Twelve a year are needed of the wall that holds the aft ends of two pressure hulls in a flooded underwater vehicle and carries its stern. From the centre line (x) and middle plane (z), side plates stand at x ±650 and slide fore and aft on M8 screws at z -140, -50, 50 and 150; decks lie at z ±196 on M6 screws, the upper at x ±60, the lower at x ±120 and ±580. Both hulls, 340 mm across at x ±370, have four M10 threads on a 145 mm radius, 20° above and 35° below level. The port one is lowered from above with connectors reaching 110 mm to each side and 39 mm below its axis; the starboard one carries a 110 mm zinc anode and stands 3 mm ahead of the wall, on a shim. Stern ribs (x ±175; M8 at z ±70, ±165) bring 2000 N of tether pull, aft or upward 720 mm behind; a centre link (M10 at z -40, 25, 90) leads loads on. Foam lies 0.5 mm ahead, cables pass at x ±60, z 150, and trim weights hang on M12 studs at x ±575, z -115. The thrusters' stop switch sits on the aft face, to starboard, on M5 screws at x 315, z 138 and 160.

The wall has to take threads in its faces and edges and stay flat in sea water, so it is routed from 25 mm 6061-T6 plate, 1300 x 392 mm, then tapped, anodised and painted.

For the port hull there is a notch open at the top, 224 mm wide and reaching down to z -70. The connectors pass with 2 mm to spare each side, and the four hull screws still find metal beside and below it. The starboard hull gets a 250 mm round window, through which its anode meets the water and can be reached.

An upward tether pull makes 2000 x 0.72 = 1440 N m. If only the outermost rib screws worked, 330 mm apart, each would carry about 2.2 kN, which suits M8. Their heads are sunk 9 mm in the fore face, clear of the foam. Two 44 mm holes lead the cables through, and four further windows save weight and let a few more leads pass.

CAD program (CadQuery, mm):

```python
"""Aft bulkhead."""

import math
import cadquery as cq

WIDTH = 1350
HEIGHT = 450
PLATE, PANEL, BELLY_T = 25, 6, 4
INSIDE = WIDTH / 2 - PLATE
FRAME_Z = 196
SIDES = (-1, 1)
NOTCH_W, NOTCH_FOOT = 224, -70  # a hull drops in from above, its connectors through a notch
CHANNEL_X, CHANNEL_Z, CHANNEL_D = 60, 150, 44  # the cables pass on each side of the centre line
HULL_X = 370
RIB_X = 175
TRIM_STUD = 12
AFT_TRIM = (575, -115)
STOP_Z = 128
STOP_BLOCK = (84, 32, 42)
STOP_FLANGE = (26, 8)
CAP_BOLT_R, CAP_TURNS, CAP_WINDOW = 145, (215, 325, 20, 160), 250
PITCH = {5: 0.8, 6: 1, 8: 1.25}
CLEARANCE = {8: 9, 10: 11}
COUNTERBORE = {8: 18}
SHOULDERED = {8: (16, 7, 5, 13)}  # ISO 7379: head, its height, socket, thread length
EDGE_Z = (-140, -50, 50, 150)


def sin(degrees):
    return math.sin(math.radians(degrees))


def cos(degrees):
    return math.cos(math.radians(degrees))


def tap_depth(d, reach):
    """Depth of a tapped hole for a screw that reaches this far into it."""
    return math.ceil(reach + 4 * PITCH[d])


def window(us, vs, corner):
    return (
        cq.Workplane("XZ")
        .center(sum(us) / 2, sum(vs) / 2)
        .rect(abs(us[1] - us[0]), abs(vs[1] - vs[0]))
        .extrude(PLATE, both=True)
        .edges("|Y")
        .fillet(corner)
    )


# Carries the hulls' ends: on this side the connectors drop into a notch, on the other the anode looks through a window
bulkhead = cq.Workplane("XZ").rect(2 * INSIDE, 2 * FRAME_Z).extrude(PLATE / 2, both=True)
bulkhead = bulkhead.cut(window((-HULL_X - NOTCH_W / 2, -HULL_X + NOTCH_W / 2), (NOTCH_FOOT, HEIGHT), 30))
for s in SIDES:
    bulkhead = bulkhead.cut(window((s * 35, s * 150), (-150, 85), 30))
    bulkhead = bulkhead.cut(window((s * 530, s * 600), (-40, 165), 30))

# Holes through the plate
cap_bolts = [(s * (HULL_X + CAP_BOLT_R * cos(a)), CAP_BOLT_R * sin(a)) for s in SIDES for a in CAP_TURNS]
link_bolts = [(0, z) for z in (-40, 25, 90)]
for d, centres in (
    (CAP_WINDOW, [(HULL_X, 0)]),
    (CHANNEL_D, [(s * CHANNEL_X, CHANNEL_Z) for s in SIDES]),
    (CLEARANCE[10], cap_bolts + link_bolts),
    (TRIM_STUD, [(s * AFT_TRIM[0], AFT_TRIM[1]) for s in SIDES]),
):
    bulkhead = bulkhead.faces("<Y").workplane(origin=(0, 0, 0)).pushPoints(centres).hole(d)

# Rib screws, their heads sunk in the fore face
bulkhead = (
    bulkhead.faces(">Y")
    .workplane(origin=(0, 0, 0))
    .pushPoints([(s * RIB_X, z) for s in SIDES for z in (-165, -70, 70, 165)])
    .cboreHole(CLEARANCE[8], COUNTERBORE[8], 9)
)

# Tapped holes for the strips, the belly, the side plates and the stop switch
stop_x = HULL_X - (STOP_BLOCK[0] + STOP_FLANGE[0]) / 2
stop_z = STOP_Z + STOP_BLOCK[2] / 2
for face, d, reach, centres in (
    (">Z", 6, 20 - PANEL, [(s * CHANNEL_X, 0) for s in SIDES]),
    ("<Z", 6, 16 - BELLY_T, [(s * x, 0) for s in SIDES for x in (120, 580)]),
    ("<X", 8, SHOULDERED[8][3], [(0, z) for z in EDGE_Z]),
    (">X", 8, SHOULDERED[8][3], [(0, z) for z in EDGE_Z]),
    ("<Y", 5, 16 - STOP_FLANGE[1], [(stop_x, stop_z + s * 11) for s in SIDES]),
):
    bulkhead = (
        bulkhead.faces(face)
        .workplane(origin=(0, 0, 0))
        .pushPoints(centres)
        .hole(d, tap_depth(d, reach))
    )

result = bulkhead
```
